Between the end wheels of a small tracked robot, rollers press the toothed belt on to the glass, and 1,800 of them are needed a year. The belt is T10, 75 mm wide, with a guide rib on its middle line, 10 mm wide and reaching 5 mm inside the pitch line; the roller's axis is 19.1 mm from that pitch line, and it turns on two sealed 6000 bearings (10 x 26 x 8 mm) on a fixed axle, with their outer faces 75 mm apart. When the robot rides over a ridge one roller may carry half its weight, 214 N, and it always runs wet.

A pitch radius of 19.1 mm is exactly 12 teeth of T10, so the roller can mesh with the belt. A smooth roller would run on the tips of the belt's teeth and rattle. Toothed pulley bar in 6061 is sold by length, which leaves only turning: saw, face to 75 mm, bore and groove.

A groove 11 mm wide in the middle, down to 27.2 mm diameter, gives the belt's rib 0.5 mm of room on each side and below. It guides the belt sideways, so the roller needs no flanges.

The outer rings turn with the roller, so their seats are bored 25.985 mm for a press fit, each 8 mm deep from its face. Between them the bore narrows to 22 mm, which gives both bearings a shoulder and keeps 2.6 mm of metal under the rib groove. Under the tooth gaps, 2.5 mm is left over the bearings.

The model, in CadQuery:

```python
"""Road roller."""

import math
import cadquery as cq

BEARING = {6000: (10, 26, 8, 15.1), 6001: (12, 28, 8, 17.1), 6002: (15, 32, 9, 20.4), 6902: (15, 28, 7, 19.2)}  # bore, outside, width, inner ring
LEAD_IN = 0.5
BELT_PITCH = 10
BELT_W = 75
BELT_LAND = 1
GUIDE_W, GUIDE_H = 10, 5  # centre rib, inside the pitch line
TOOTH_GAP = [(3.3, 0), (1.95, 2.6)]  # half a pulley's gap: across, depth
ROLLER_TEETH = 12
WHEEL_BORE = 22  # between the bearings
WHEEL_SEAT = BEARING[6000][1] - 0.015  # N7, as the outer rings turn


def pulley_points(teeth):
    """The section of T10 pulley bar, with a gap on +x."""
    tip = teeth * BELT_PITCH / math.tau - BELT_LAND
    (mouth, _), (floor, depth) = TOOTH_GAP
    gap = [(math.sqrt(tip**2 - mouth**2), -mouth), (tip - depth, -floor), (tip - depth, floor), (math.sqrt(tip**2 - mouth**2), mouth)]
    points = []
    for k in range(teeth):
        c, s = math.cos(math.tau * k / teeth), math.sin(math.tau * k / teeth)
        points += [(x * c - y * s, x * s + y * c) for x, y in gap]
    return points


def guide_groove_d(teeth):
    return teeth * BELT_PITCH / math.pi - 2 * GUIDE_H - 1


def wheel_bore(steps):
    """Radius and z of one half of a wheel's bore, from its face inward along steps of (diameter, depth), with lead-ins."""
    points, z = [], BELT_W / 2
    for d, depth in steps:
        points += [(d / 2 + LEAD_IN, z), (d / 2, z - LEAD_IN), (d / 2, BELT_W / 2 - depth)]
        z = BELT_W / 2 - depth
    return points


ROLLER_BORE = [(WHEEL_SEAT, BEARING[6000][2]), (WHEEL_BORE, BELT_W / 2)]
teeth = ROLLER_TEETH
bore = ROLLER_BORE

half = wheel_bore(bore)[:-1]

# groove for the belt's guide rib
groove = (
    cq.Workplane("XY")
    .circle(teeth * BELT_PITCH)
    .circle(guide_groove_d(teeth) / 2)
    .extrude((GUIDE_W + 1) / 2, both=True)
)

bore_cutter = (
    cq.Workplane("XZ")
    .polyline([(0, BELT_W / 2), *half, *[(r, -z) for r, z in half[::-1]], (0, -BELT_W / 2)])
    .close()
    .revolve(360, (0, 0, 0), (0, 1, 0))
)

wheel = (
    cq.Workplane("XY")
    .polyline(pulley_points(teeth))
    .close()
    .extrude(BELT_W / 2, both=True)
    .cut(groove)
    .cut(bore_cutter)
)

result = wheel
```
